- Cross panel in a mobile robot's base, between the drive motors and a slide-in battery. It holds the power parts and the socket that the battery plugs into.
- Datum: floor under the axle; y rearward, z up.
- Side walls: inner faces 278 apart, with 4.8 mm rivets at y 36 and z 185, 250 and 315. Each wall is cut away up to z 164 around the axle.
- Motors, 90 mm in diameter on the axle at z 100, come back as far as y 49 and up to z 158. The battery's front face is at y 58.
- Upper deck: underside at z 343. Floor top: z 106.
- On the front face, at y 52, all with M4 threads: fuse block at x −85 and −5, z 272; contactor at x 70, z 250 and 294; socket at x ±28, z 190.
- The socket's nose, 36.6 × 14.6, reaches through to the battery.
- Load: 0.5 kg of parts, and 23 N on the plug when the 19 kg pack is braked.
- 360 a year.

Only 9 mm lie between the motors and the battery, so the panel has to be thin and flat where they pass. A 2 mm sheet of 5052 aluminium, laser-cut and folded, stands at y 52 to 54. That leaves 3 mm to the motors and 4 mm to the pack.

The side flanges fold forward, away from the battery. They start at z 174, above both the walls' cut-outs and the moving motors, and are 26 mm long, so the rivets at y 36 sit near their middle. Their outer faces are 278 mm apart and lie against the walls.

The plug's opening is 40 × 18 mm, which leaves 1.7 mm on every side of the socket's nose. The sheet ends 5 mm under the upper deck and 2 mm above floor level, so it never has to fit between the two. All unit holes are 4.5 mm for M4. The screws go in from the battery's side, so they must have button heads (ISO 7380): these stand 2.2 mm out of the sheet and leave 1.8 mm to the pack, where a 4 mm cap head would touch it.

The part in FreeCAD (millimetres):

```python
"""Bulkhead."""

import FreeCAD as App
import Part
from FreeCAD import Vector

THIN = 2
THICK = 4
PLATE = 6
DECK_Z = 100
UPPER_Z = 343
FLOOR_Z = DECK_Z + PLATE
WALL_X = 139
WALL_OUT = WALL_X + THICK
ARCH_Z = 164
BULKHEAD_Y, BULKHEAD_FLANGE, BULKHEAD_RIVET_Z = 52, 26, (185, 250, 315)
SOCKET_Z = 190
UNITS = {
    "Fuse block": ((100, 70, 30), 4, [(-40, 0), (40, 0)]),
    "Contactor": ((50, 60, 42), 4, [(0, -22), (0, 22)]),
    "Battery socket": ((70, 26, 20), 4, [(-28, 0), (28, 0)]),
}
X, Y, Z = Vector(1, 0, 0), Vector(0, 1, 0), Vector(0, 0, 1)
SIDES = (1, -1)  # left, right
CLEAR = {3: 3.4, 4: 4.5, 5: 5.5, 6: 6.6, 12: 12.5}
RIVET_HOLE = 5.1

BULKHEAD_RIVETS = [Vector(s * WALL_OUT, BULKHEAD_Y - 16, z) for s in SIDES for z in BULKHEAD_RIVET_Z]
MOUNTS = {
    "Fuse block": Vector(-45, BULKHEAD_Y, 272),
    "Contactor": Vector(70, BULKHEAD_Y, 272),
    "Battery socket": Vector(0, BULKHEAD_Y, SOCKET_Z),
}


def unit_screws(name, sheet):
    """The screws that reach a unit through the sheet that it stands on."""
    return [MOUNTS[name] + Vector(x, sheet, z) for x, z in UNITS[name][2]]


BULKHEAD_SCREWS = unit_screws("Fuse block", THIN) + unit_screws("Battery socket", THIN) + unit_screws("Contactor", THIN)


def holes(places, d, axis, reach=12):
    return [Part.makeCylinder(d / 2, 2 * reach, place - axis * reach, axis) for place in places]


def bend(start, end, t, radius=None):
    """Folds the edge of the web from start up to end forward by 90 degrees, on the +x side."""
    radius = radius or t
    across = Vector(0, -t, 0)
    face = Part.Face(Part.makePolygon([start, end, end + across, start + across, start]))
    return face.revolve(start - Y * (radius + t), -Z, 90)


def flange(start, end, length, t, radius=None):
    """A square flange with a straight length and round corners."""
    radius = radius or t
    reach = radius + t
    low_y = start.y - reach - length
    leg = Part.makeBox(t, length, end.z - start.z, Vector(start.x + radius, low_y, start.z))
    corners = [e for e in leg.Edges if abs(e.CenterOfMass.y - low_y) < 1e-4 and abs(e.Length - t) < 1e-4]
    return bend(start, end, t, radius).fuse(leg.makeFillet(3, corners))


half, top = WALL_X - 2 * THIN, UPPER_Z - 5
low = FLOOR_Z + 2

web = Part.makeBox(2 * half, THIN, top - low, Vector(-half, BULKHEAD_Y, low))
web = web.makeFillet(4, [e for e in web.Edges if abs(e.CenterOfMass.z - low) < 1e-4 and abs(e.Length - THIN) < 1e-4])

slot = Part.makeBox(40, THIN, 18, Vector(-20, BULKHEAD_Y, SOCKET_Z - 9))
slot = slot.makeFillet(2, [e for e in slot.Edges if abs(e.Length - THIN) < 1e-4])
web = web.cut(slot)

back = BULKHEAD_Y + THIN
side = flange(Vector(half, back, ARCH_Z + 10), Vector(half, back, top), BULKHEAD_FLANGE, THIN)
bulkhead = web.multiFuse([side, side.mirror(Vector(0, 0, 0), X)]).removeSplitter()
bulkhead = bulkhead.cut(holes(BULKHEAD_RIVETS, RIVET_HOLE, X))
bulkhead = bulkhead.cut(holes(BULKHEAD_SCREWS, CLEAR[4], Y))

result = bulkhead
Part.show(result)
```
